A 105 g air pump lies in a plastic case that may be knocked off a table. Ribs cradle it from below; this part holds it down from above.

Datum: the two screw seats, midway between them, x along the pump.

- Pump 27.7 mm in diameter, its axis 1 mm below the seats. It wears a foam sleeve 2 mm thick and 26 mm long, which should be squeezed by 30% to keep it still and quiet.
- Seats at y = ±22.75, each 6 mm across, for 2.9 mm screws.
- Assume 100 g in the fall, so 0.105 × 9.81 × 100 = 103 N upward.
- A circuit board hangs 24 mm above the seats.
- Fitted from above, after the pump and its tubes are in.

Quantity: 20,000 a year.

A strap over the foam is enough, as the ribs below already locate the pump. I mould it in ABS as an arch with two feet. It parts under the feet and the core forms the arch, so the tool needs no slides.

The arch's inside radius is 15.25 mm: the pump's 13.85 plus foam squeezed from 2 to 1.4 mm. Its centre lies 1 mm below the feet, on the pump's axis, so the squeeze is even all round.

It is 14 mm wide and 2.5 mm thick. In the fall each foot carries 52 N, 5.4 mm from the screw to the arch. That is 281 N mm on the section through the screw hole, (14 - 3.2) × 2.5² / 6 = 11.3 mm³, or 25 MPa, which ABS stands. A 1 mm fillet eases the corner at the arch. The top is 16.75 mm above the seats, clear of the board.

CAD program (CadQuery, mm):

```python
"""Pump clamp. Built on the screws' seats, with x along the pump or cell."""

import math
import cadquery as cq

DRAFT = 1
CLEAR_D = 3.2
PUMP_X, PUMP_Y, PUMP_Z = -58, -20, 21
MOTOR_D = 27.7
FOAM_T = 2
CELL_D, CELL_L, CELL_X, CELL_Y, CELL_Z = 18.6, 68, -54, 24, 17  # 18650 with its protection board
MOUNTS = {"Pump": ((PUMP_X + 24, PUMP_Y, PUMP_Z), MOTOR_D), "Cell": ((CELL_X + CELL_L / 2, CELL_Y, CELL_Z), CELL_D)}
FOAM_SQUEEZE = 0.6
CLAMP_W, CLAMP_T, CLAMP_LIFT, CLAMP_REACH, CLAMP_EAR = 14, 2.5, 1, 7.5, 4.5


def post(centres, diameter, height, draft=DRAFT):
    """Round bosses or holes that measure diameter at the top and widen toward z = 0."""
    wide = diameter / 2 + height * math.tan(math.radians(draft))
    return cq.Workplane("XY").pushPoints(centres).circle(wide).extrude(height, taper=draft)


def bed_radius(mount):
    return MOUNTS[mount][1] / 2 + FOAM_T - FOAM_SQUEEZE


def clamp_span(mount):
    return bed_radius(mount) + CLAMP_REACH


mount = "Pump"

inner, span = bed_radius(mount), clamp_span(mount)
length = 2 * (span + CLAMP_EAR)

ears = cq.Workplane("XY").box(CLAMP_W, length, CLAMP_T, centered=(True, True, False))
bed = cq.Workplane("YZ").center(0, -CLAMP_LIFT).circle(inner).extrude(CLAMP_W, both=True)
outline = cq.Sketch().rect(CLAMP_W, length).vertices().fillet(3)
blank = cq.Workplane("XY").placeSketch(outline).extrude(inner + CLAMP_T, taper=DRAFT)

clamp = (
    cq.Workplane("YZ")
    .center(0, -CLAMP_LIFT)
    .circle(inner + CLAMP_T)
    .extrude(CLAMP_W / 2, both=True)
    .union(ears)
    .cut(bed)
    .edges("|X")
    .filter(lambda e: abs(e.Center().z - CLAMP_T) < 1e-6 and abs(e.Center().y) < span)
    .fillet(1)
    .intersect(blank)
    .cut(post([(0, -span), (0, span)], CLEAR_D, CLAMP_T))
)

result = clamp
```
